- Under the bed of a book press, this member takes the pressing force and hands it to two uprights.
- Datum: the bed's underside, at the centre of the press.
- Uprights: inner faces 584 mm apart. Each has a housing 5 deep and 96 wide, with a ledge 36 below the datum to carry the load.
- Each upright has three holes for 5 x 40 countersunk screws, 18 below the datum, at the middle and 30 to each side; 7 mm of wood lies behind the housing.
- The bed lies on top. It has holes for 4 mm screws at 200 left and right of centre, and they may enter it by 14.
- Room below: drawer strips pass 38 under the datum near both ends.
- Load: 2,000 N down at the centre, for hours at a time.
- Out of sight, indoors; 60 a year.

It is a beam on two ledges, 589 mm between the middles of its bearings. At 2,000 N the moment is 294 N·m. A section of 96 x 36 mm has 20,700 mm³, so it sees 14 MPa, which is modest for beech. Alone it would sag about 1.9 mm; the bed shares the load and reduces that.

The ends stay plain and square. Each bears on 5 x 96 mm of ledge at 1,000/480 = 2.1 MPa, and beech takes that across the grain better than a softwood would. The 594 mm length fills both housings.

Three screws in each end only keep it in the housings; they do not carry the press. Their pilot holes are 33.5 mm deep, as end grain holds poorly. Two countersunk holes from below take 50 mm screws into the bed. It is sawn to length, drilled in a jig and left unfinished.

The model, in CadQuery:

```python
"""Bearer. Lies under the bed, and is housed and screwed in both uprights' feet.

The origin is the bearer's middle, 18 mm below the bed's underside; Z points up.
"""

import cadquery as cq

WIDTH = 620
END_PLAY = 0.5
UPRIGHT_W = 96
UPRIGHT_T = 18
LAP_T = 12
HOOK = 5
INNER_X = WIDTH / 2 - UPRIGHT_T
BEARER_L, BEARER_H = 2 * (INNER_X + HOOK), 36
SCREWS = (5, 40, 3.5, 5.5), (4, 50, 2.8, 5), (4, 40, 2.8, 5), (3, 20, 2, 3.4)
LAP_SCREW, DEEP_SCREW, LONG_SCREW, SHORT_SCREW = SCREWS
BEARER_SCREW_X = (-200, 200)
LAP_SCREW_Y = (-30, 0, 30)


def pilot_depth(screw, through):
    return screw[1] - through + END_PLAY


bearer = cq.Workplane("XY").box(BEARER_L, UPRIGHT_W, BEARER_H)
for end in ("<X", ">X"):
    bearer = (
        bearer.faces(end)
        .workplane(origin=(0, 0, 0))
        .pushPoints([(y, 0) for y in LAP_SCREW_Y])
        .hole(LAP_SCREW[2], pilot_depth(LAP_SCREW, LAP_T - HOOK))
    )
bearer = (
    bearer.faces("<Z")
    .workplane(origin=(0, 0, 0))
    .pushPoints([(x, 0) for x in BEARER_SCREW_X])
    .cskHole(DEEP_SCREW[3], 2 * DEEP_SCREW[0], 90)
)

result = bearer
```
